- Keeps a 12.5 kg battery down in a carried steel box that is thrown about on trucks.
- Battery: 224 mm wide, 175 deep, its upper side edges rounded to 5 mm. It lies on a foam frame that presses it up; with the foam squeezed as intended, its top is 127 mm above the floor.
- Floor: two M5 studs, 127 mm to either side of the battery's middle.
- The closed lid is 143 mm above the floor.
- Load: a 3 g bounce, about 370 N upward.
- The battery is changed every few years, with one spanner.
- Damp, and some acid vapour. One per box, 150 boxes a year.

A webbing strap would stretch and let the battery start to hammer, so this one is steel: a strip of 30 x 2 mm S235, laser-cut, bent to a hat and zinc-plated.

Inside it measures 225 x 127 mm. That leaves 0.5 mm on each side of the battery, and the feet reach the floor just as the foam is squeezed right, so the nuts can be tightened fully without judging the pressure. The top is at 129 mm, 14 below the lid.

In a bounce the stiff battery bears on the strap near its corners. The sides then pull straight, and the feet bend: 185 N x 13.5 mm on the 16.3 mm³ that the stud's hole leaves gives about 153 MPa, against 235. The feet are 26 mm long, enough for a washer round each 5.5 mm hole.

The model, in build123d:

```python
"""Battery strap."""

from build123d import *

BASE_H = 20  # the box's underside above the ground; it cancels out of the strap's height
CLEAR = {4: 4.5, 5: 5.5, 6: 6.6}  # clearance holes
BOX_T = 1.2
BATTERY_PLAY = 0.5
BATTERY = (175, 224, 120)
PAD_T = 10
PAD_SQUEEZE = 3
STRAP_W = 30
STRAP_T = 2
STRAP_FOOT = 26
STRAP_STUD_Y = 127
FLOOR_Z = BASE_H + BOX_T
BATTERY_Z = FLOOR_Z + PAD_T - PAD_SQUEEZE
STRAP_HALF, STRAP_H = BATTERY[1] / 2 + BATTERY_PLAY, BATTERY_Z + BATTERY[2] - FLOOR_Z  # inside

t, toe = STRAP_T, STRAP_HALF + STRAP_FOOT
side = [(toe, 0), (toe, t), (STRAP_HALF + t, t), (STRAP_HALF + t, STRAP_H + t), (0, STRAP_H + t), (0, STRAP_H), (STRAP_HALF, STRAP_H), (STRAP_HALF, 0)]
with BuildPart() as strap:
    with BuildSketch(Plane.YZ) as profile:
        Polygon(*side, align=None)
        for corner, radius in ((side[2], t), (side[3], 2 * t), (side[6], t), (side[7], 2 * t)):
            fillet(profile.vertices().sort_by_distance(corner)[0], radius)
        mirror(about=Plane.YZ)
    extrude(amount=STRAP_W / 2, both=True)
    with Locations((0, -STRAP_STUD_Y), (0, STRAP_STUD_Y)):
        Hole(CLEAR[5] / 2)

result = strap.part
```
